Inside the mouth of a strut's aluminium sleeve we need a guide that runs on the strut's lower tube. The tube is nickel-plated stainless, 34.92 mm in diameter. It slides ±26 mm at up to 8 mm/s and turns slowly as the strut swings.

The guide's seat is a 40 mm bore, 15 mm long, with a lip at the bottom; the top 6 mm of it belong to another pressed ring. The guide goes in from above, and the sleeve is later lowered over the tube. The tube has countersunk screws whose seats are 6.7 mm across at the surface, with the heads at least 0.3 mm below it.

Side load stays under 10 N. Nobody will grease it, and it must not rattle. That makes 720 a year.

Running dry on nickel under a few newtons is an easy job for acetal, and a ring this simple is turned and bored in one chucking.

The fit needs the care. I make the outside 40.08 mm for a light press in the 40 mm seat. The press squeezes the bore by about the same amount, so I bore it to 35.08 mm and it closes to 35.00 mm. That leaves 0.08 mm of play on the tube, enough to slide without rattling.

Its 9 mm fill the seat up to the other ring, and they bridge the 6.7 mm screw seats, so the guide can't drop into one. The lower end has 0.5 mm chamfers inside and out. The outer one leads it into the sleeve, and the inner one leads it over the tube.

CAD program (FreeCAD, mm):

```python
"""Guide bush."""

import FreeCAD as App
import Part
from FreeCAD import Vector

LEAD_IN = 0.5
TUBE_D = 35
BUSH_SEAT_D = 40
BUSH_L = 9
BUSH_PRESS = 0.08


def round_part(d, z0, z1, low=0.0, high=0.0):
    """A length of shaft with a chamfer at either end; negative chamfers suit a bore."""
    r = d / 2
    return ([(r - low, z0), (r, z0 + abs(low))] if low else [(r, z0)]) + ([(r, z1 - abs(high)), (r - high, z1)] if high else [(r, z1)])


BUSH_OUTSIDE = round_part(BUSH_SEAT_D + BUSH_PRESS, 0, BUSH_L, LEAD_IN)
BUSH_INSIDE = round_part(TUBE_D + BUSH_PRESS, 0, BUSH_L, -LEAD_IN)  # the press closes the bore to TUBE_D


def section(outside, inside):
    """Half the section of a turned piece."""
    points = [Vector(x, 0, z) for x, z in outside + inside[::-1]]
    return Part.Face(Part.makePolygon(points + points[:1]))


bush = section(BUSH_OUTSIDE, BUSH_INSIDE).revolve(Vector(0, 0, 0), Vector(0, 0, 1), 360)

result = bush
Part.show(result)
```
